At its lower end, a leaf spring in a prosthetic leg is held to a shoe that leads the force on to the shank. We need the piece that goes round the front of the leaf and ties it to the shoe.

Datum is the centre of the shoe's flat front face, on which the leaf lies. The leaf is 50 mm wide and 8 mm thick and ends 6 mm below the datum; above, it should stay free to bend as close to the datum as possible. It may not be drilled. The shoe is 68 mm wide, 12 mm high and 8 mm thick, with two M4 threads right through at 29.5 mm to either side.

The force is 924 N at most and changes direction with every step, so the leaf must not rattle. Two pieces a year.

When the force pulls leaf and shoe apart, this piece is a small beam: held by two screws 59 mm apart, loaded by 924 N over the leaf's 50 mm. That gives 7.9 N m in the middle. A bridge 12 mm high and 4 mm thick then sees 245 MPa, about half of what 7075-T6 yields at; 3 mm would bring it to 436.

The height of 12 mm matches the shoe and ends flush with the leaf, so little of the free length is lost.

The channel is 50.4 mm wide, which lets the leaf in, but only 7.8 mm deep. The leaf stands 0.2 mm proud and is gripped before the legs touch the shoe, so it can't rattle. The 4.5 mm screw holes run down through the 11.8 mm legs.

I mill outline and holes first, then the channel straight through.

The model, in CadQuery:

```python
"""Leaf strap. The origin lies on the leaf's front face, 8 mm in front of the datum on the shoe; x runs across the leaf, y up it and z to the front."""

import cadquery as cq

CLEAR = {2: 2.4, 3: 3.4, 4: 4.5, 5: 5.5, 6: 6.6}
LEAF_WIDE = 50
LEAF_THICK = 8
CLAMP_GAP = 0.2
SHOE_HIGH = 12
SHOE_WIDE = 68
STRAP_THICK = 4
STRAP_SCREW_Z = 29.5
LEAF_LIP = LEAF_THICK - CLAMP_GAP

strap = (
    cq.Workplane("XY", origin=(0, 0, -LEAF_LIP))
    .rect(SHOE_WIDE, SHOE_HIGH)
    .extrude(LEAF_LIP + STRAP_THICK)
    .edges("|Z")
    .fillet(2)
)
leaf = cq.Workplane("XY", origin=(0, 0, -LEAF_LIP)).box(
    LEAF_WIDE + 0.4, 2 * SHOE_HIGH, LEAF_LIP, centered=(True, True, False)
)
strap = (
    strap.cut(leaf)
    .faces(">Z")
    .workplane(origin=(0, 0, STRAP_THICK))
    .pushPoints([(side * STRAP_SCREW_Z, 0) for side in (-1, 1)])
    .hole(CLEAR[4])
)

result = strap
```
